Needed: the thigh of a powered leg, from hip drive to knee, 200 a year. Origin at the hip axis, y rearward, z up, leg hanging. The hip hub ends in a square, 18.94 mm across and 14.7 long, corners 3.5 mm, one side's normal at 159° from y toward z. It drives with 80 N m both ways, without backlash; a 30 mm cap closes it. The knee pivot is 360 mm below: an 18 mm sleeve between shank plates 18.2 mm apart. The rod is also the knee's end stop, against 100 N m. Straight, the shank's top face lies 16 mm under the pivot, 13 to 47 mm forward. At 70° a push rod's upright flank stands 39 mm forward of the pivot. Elsewhere that push rod comes within 37 mm of the hip-knee line, and fingers need 25 mm. A guard is screwed on 74 and 92 mm below the hip. A user standing on the foot bends the leg sideways with 108 N m.

Sideways bending sets the section. The finger gap allows 12 mm either side of the line, so the rod is 22 mm wide. At the knee, 15 mm of rod and two 1.5 mm thrust washers leave 0.2 mm of play between the plates. At the M3 guard holes the stress is 108,000 / (19 × 15² / 6) = 152 MPa, well within 7075-T6. The rod is milled from plate and anodised, with 0.8 mm chamfers for bare hands.

A square alone would rattle as the torque reverses. The head, 22 mm in radius, therefore has a 1.5 mm slit through a corner of its 19 mm square hole, and an M6 screw in a lug draws it tight. The rod is slightly thicker than the square is long, so the cap presses on the rod.

The knee eye has a 20 mm bore for a thin bush. From it a nose reaches 39 mm forward. Its flat underside meets the shank at straight, and its tip meets the push rod at 70°.

The part in CadQuery (millimetres):

```python
"""Thigh rod, drawn with the brief's y and z as x and y. z = 0 is the middle of its thickness."""

from math import acos, atan2, cos, degrees, hypot, radians, sin, tan
import cadquery as cq

GUARD_SCREWS = (74, 92)
SQUARE = 19
SQUARE_R = 3.5
PINCH_R, PINCH_LUG, SLIT_W = 27, (34, 26), 1.5  # the thigh's head is slit, and an M6 screw draws it tight on the square
HIP_LUG_DIR = 159
KNEE_RANGE = (0, 70)
THIGH = 360
LEVER, ARM = (-67, 29), (-52, 50)  # from the knee and from the hip to the push rod's pivots
ROD_W = 22
ROD_T = 15
ROD_EYE = 16
THIGH_HEAD = 22
ROD_EDGE = 0.8
ROD_SET = (12, -32)
NOSE = (19, 8, 16)  # the knee's stops: where the nose starts, and its tip's top and bottom under the pivot
ROD_BUSH = (18, 20, 12)
CLEAR = {3: 3.4, 4: 4.5, 5: 5.5, 6: 6.6, 8: 9}


def polar(r, angle, centre=(0, 0)):
    return centre[0] + r * cos(radians(angle)), centre[1] + r * sin(radians(angle))


def plus(a, b):
    return a[0] + b[0], a[1] + b[1]


def minus(a, b):
    return a[0] - b[0], a[1] - b[1]


def direction(v):
    return degrees(atan2(v[1], v[0])) % 360


def turned(v, angle, centre=(0, 0)):
    return polar(hypot(*v), direction(v) + angle, centre)


def between(a, b, opposite):
    """The angle between two sides of a triangle."""
    return degrees(acos((a**2 + b**2 - opposite**2) / (2 * a * b)))


PUSH_EYES = [(0, 0), minus(plus(LEVER, (0, -THIGH)), ARM)]


def linkage(knee):
    """How far the rocker, the arm on the hip axis that carries the push rod's upper pivot, and the push rod have turned against the thigh at this flexion of the knee."""
    low = turned(LEVER, knee, (0, -THIGH))
    rocker = direction(low) - between(hypot(*ARM), hypot(*low), hypot(*PUSH_EYES[1])) - direction(ARM)
    return rocker, direction(minus(low, turned(ARM, rocker))) - direction(PUSH_EYES[1])


def push_line(knee):
    """The push rod's lower pivot, and the direction in which it rises from there, with the thigh hanging from the origin."""
    return turned(LEVER, knee, (0, -THIGH)), direction(minus(ROD_SET, PUSH_EYES[1])) + linkage(knee)[1]


PINCH_DIR = HIP_LUG_DIR - 45  # through a corner of the square


def round_inside_corners(plate, radius):
    """The plate with each of its re-entrant upright edges rounded."""
    solid = plate.solids().val()

    def is_inner(edge):
        c = edge.Center()
        return sum(solid.isInside((*polar(0.4, a, (c.x, c.y)), 0)) for a in range(1, 360, 6)) > 31

    return plate.edges("|Z").filter(is_inner).fillet(radius)


def nose_tip(drop):
    """The point of the push rod's flank that comes to lie this far under the knee's axis at full flexion."""
    (x, y), way = push_line(KNEE_RANGE[1])
    return x + ROD_W / 2 / sin(radians(way)) - (y + THIGH + drop) / tan(radians(way)), -drop


def thigh_plate():
    """Hangs from the hip at the origin. The nose at the knee meets the shank bar at straight, and the push rod at full flexion."""
    head = cq.Workplane("XY").circle(THIGH_HEAD).extrude(ROD_T / 2, both=True)
    lug = (
        cq.Workplane("XY")
        .box(*PINCH_LUG, ROD_T, centered=(False, True, True))
        .edges("|Z")
        .fillet(2)
        .rotate((0, 0, 0), (0, 0, 1), PINCH_DIR)
    )
    bar = cq.Workplane("XY").box(ROD_W, THIGH, ROD_T).translate((0, -THIGH / 2, 0))
    eye = cq.Workplane("XY", origin=(0, -THIGH, 0)).circle(ROD_EYE).extrude(ROD_T / 2, both=True)
    nose = (
        cq.Workplane("XY", origin=(0, -THIGH, 0))
        .polyline([(0, 12), nose_tip(NOSE[1]), nose_tip(NOSE[2]), (-NOSE[0], -NOSE[2]), (0, -12)])
        .close()
        .extrude(ROD_T / 2, both=True)
    )
    return round_inside_corners(head.union(lug).union(bar).union(eye).union(nose), 6)


GUARD_HOLES = [(0, -r) for r in GUARD_SCREWS]
PINCH_SEAT = polar(PINCH_LUG[1] / 2, PINCH_DIR - 90, polar(PINCH_R, PINCH_DIR))
HOLE_LEAD = 0.4

rod = thigh_plate().faces("|Z").edges().chamfer(ROD_EDGE)

bore = cq.Workplane("XY", origin=(0, -THIGH, 0)).circle(ROD_BUSH[1] / 2).extrude(ROD_T, both=True)
rod = rod.cut(bore)
rod = (
    rod.edges("%CIRCLE")
    .filter(lambda e: abs(e.radius() - ROD_BUSH[1] / 2) < 1e-4 and abs(e.Center().y + THIGH) < 1e-3)
    .chamfer(HOLE_LEAD)
)

square_hole = (
    cq.Workplane("XY")
    .box(SQUARE, SQUARE, 2 * ROD_T)
    .edges("|Z")
    .fillet(SQUARE_R)
    .rotate((0, 0, 0), (0, 0, 1), HIP_LUG_DIR)
)
slit = (
    cq.Workplane("XY")
    .box(2 * PINCH_LUG[0], SLIT_W, 2 * ROD_T, centered=(False, True, True))
    .rotate((0, 0, 0), (0, 0, 1), PINCH_DIR)
)
rod = rod.cut(square_hole).cut(slit)

pinch = cq.Plane(origin=(*PINCH_SEAT, 0), xDir=(0, 0, 1), normal=(*polar(1, PINCH_DIR - 90), 0))
rod = rod.cut(cq.Workplane(pinch).circle(6 / 2).extrude(-PINCH_LUG[1]))  # M6
rod = rod.cut(cq.Workplane(pinch).circle(CLEAR[6] / 2).extrude(-PINCH_LUG[1] / 2))

rod = rod.cut(cq.Workplane("XY").pushPoints(GUARD_HOLES).circle(3 / 2).extrude(ROD_T, both=True))  # M3

result = rod
```
